- Guides a valve's stem and keeps 8.6 bar of cylinder air out of the bellows below.
- Heights run down from the bush's top face; the piston rests 1 mm above it.
- Stem: ground stainless, 11.06 mm, slides 15 mm.
- Housing: stainless, bore 17 mm, starting 3 mm down at the floor of a 40 mm recess and ending 26.3 mm down.
- Two M3 tapped holes in that floor, 12 mm either side of the axis.
- A 2 mm air hole in the floor, 18 mm from the axis, must stay open.
- A 2 mm vent enters the bore 11.35 mm down; air from the bellows must reach it.
- Bush and seals must lift off the stem for service.
- Greased; bakes at 150 °C; 1,500 a year.

Phosphor bronze runs well on a ground stainless stem, and the shape turns from bar. The bush is 26 mm long, nearly all the housing, because length limits the stem's tilt. Its bore of 11.11 mm leaves 0.05 mm of play.

Two O-rings of 1.78 mm cord hold back the air. The inner groove, 14 mm across, squeezes its ring by 17% on the stem. The outer one, 14.3 mm across, squeezes its ring by 24% in the housing. Both rings come out with the bush.

The seat is 16.96 mm across, a slip fit, and ends 10 mm down. Below it a 15 mm nose leaves a 1 mm gap all round, through which air from the bellows reaches the vent.

A 33 mm collar, 3 mm thick, takes two countersunk screws, whose heads stay clear of the piston. Its edge is 0.5 mm short of the air hole.

The model, in CadQuery:

```python
"""Guide bush. Hangs by its collar; the bellows breathes along its thin nose to the housing's vent."""

import cadquery as cq

LEAD_IN = 1  # length of the taper where the outer O-ring slides on
BUSH_D, BUSH_PLAY, BUSH_H, BUSH_SEAT, BUSH_NOSE_D = 17, 0.04, 26, 10, 15
COLLAR_D, COLLAR_H, BUSH_SCREWS = 33, 3, [(0, 12), (0, -12)]
STEM_GROOVE_D, STEM_GROOVE_AT, BUSH_GROOVE_D, BUSH_GROOVE_AT, SMALL_GROOVE_W = 14, 3, 14.3, 7, 2.5
M3_CLEAR = 3.4
M3_HEAD = 6.72
STEM_BORE = 11.11


def half_section(*corners):
    """The half section of a round piece, from corners given as (diameter, z)."""
    return cq.Workplane("XZ").polyline([(d / 2, z) for d, z in corners]).close()


def sleeve(d, bore, h):
    return cq.Workplane("XY").circle(d / 2).circle(bore / 2).extrude(h)


seat = BUSH_D - BUSH_PLAY
stem_groove = (
    cq.Workplane("XY", origin=(0, 0, -STEM_GROOVE_AT))
    .circle(STEM_GROOVE_D / 2)
    .extrude(SMALL_GROOVE_W / 2, both=True)
)
groove = sleeve(BUSH_D, BUSH_GROOVE_D, SMALL_GROOVE_W)
bush = (
    half_section((STEM_BORE, 0), (STEM_BORE, -BUSH_H), (BUSH_NOSE_D, -BUSH_H), (BUSH_NOSE_D, -BUSH_SEAT - LEAD_IN),
                 (seat, -BUSH_SEAT), (seat, -COLLAR_H), (COLLAR_D, -COLLAR_H), (COLLAR_D, 0))
    .revolve(360, (0, 0, 0), (0, 1, 0))
    .cut(stem_groove)
    .cut(groove.translate((0, 0, -BUSH_GROOVE_AT - SMALL_GROOVE_W / 2)))
    .faces(">Z")
    .workplane(origin=(0, 0, 0))
    .pushPoints(BUSH_SCREWS)
    .cskHole(M3_CLEAR, M3_HEAD, 90)
)

result = bush
```
